- Covers the wheel screws of a hospital robot, so that cloths do not snag and dirt does not collect.
- Sits in a round recess in the wheel, 61 mm across and 5 deep.
- In the middle of the recess floor, flush with it, is the end of a metal hub, 14.7 mm across. The shaft inside it ends 0.5 mm lower and has an M4 thread, 8 deep.
- One countersunk M4 x 12 screw goes through the cap into the shaft. It must clamp the hub to the shaft, not squeeze the wheel.
- Four M4 button heads, 7.6 across and 2.2 high, stand on a 32 mm circle.
- May stand 2 mm above the wheel at most: it is the robot's widest point.
- 80 a year.

The screw's force must go into the hub alone. So the cap stands on a 14 mm central boss, which lands on the hub's end, while its outer skirt stops 0.3 mm short of the wheel.

It is printed in dark PETG on its outer face, which needs neither a mould nor supports. The roof is 2.4 mm thick and leaves 3.6 mm below it, 1.4 more than the button heads need. At 60 mm across it drops into the recess with 0.5 mm all round.

Total height is 6 mm, so it stands 1 mm proud, and its edge is chamfered 1 mm to let bed frames slide past. The countersink is 2.25 deep and sinks the screw head flush; 3.75 mm of solid boss remains under it. The screw then has about 5.5 mm of thread in the shaft.

The model, in CadQuery:

```python
"""Hub cap."""

import cadquery as cq

CLEAR = {3: 3.4, 4: 4.5, 5: 5.5, 6: 6.6}  # ISO 273 medium clearance holes
HUB_CAP_D, HUB_CAP_H = 60, 6

roof = HUB_CAP_H - 2.4
boss = cq.Workplane("XY").circle(14 / 2).extrude(roof)
cap = (
    cq.Workplane("XY", origin=(0, 0, 0.3))
    .circle(HUB_CAP_D / 2)
    .extrude(HUB_CAP_H - 0.3)
    .faces(">Z")
    .edges()
    .chamfer(1)
    .faces("<Z")
    .workplane()
    .hole(HUB_CAP_D - 5, roof - 0.3)
    .union(boss)
    .faces(">Z")
    .workplane()
    .cskHole(CLEAR[4], 9, 90)  # ISO 10642 head
)

result = cap
```
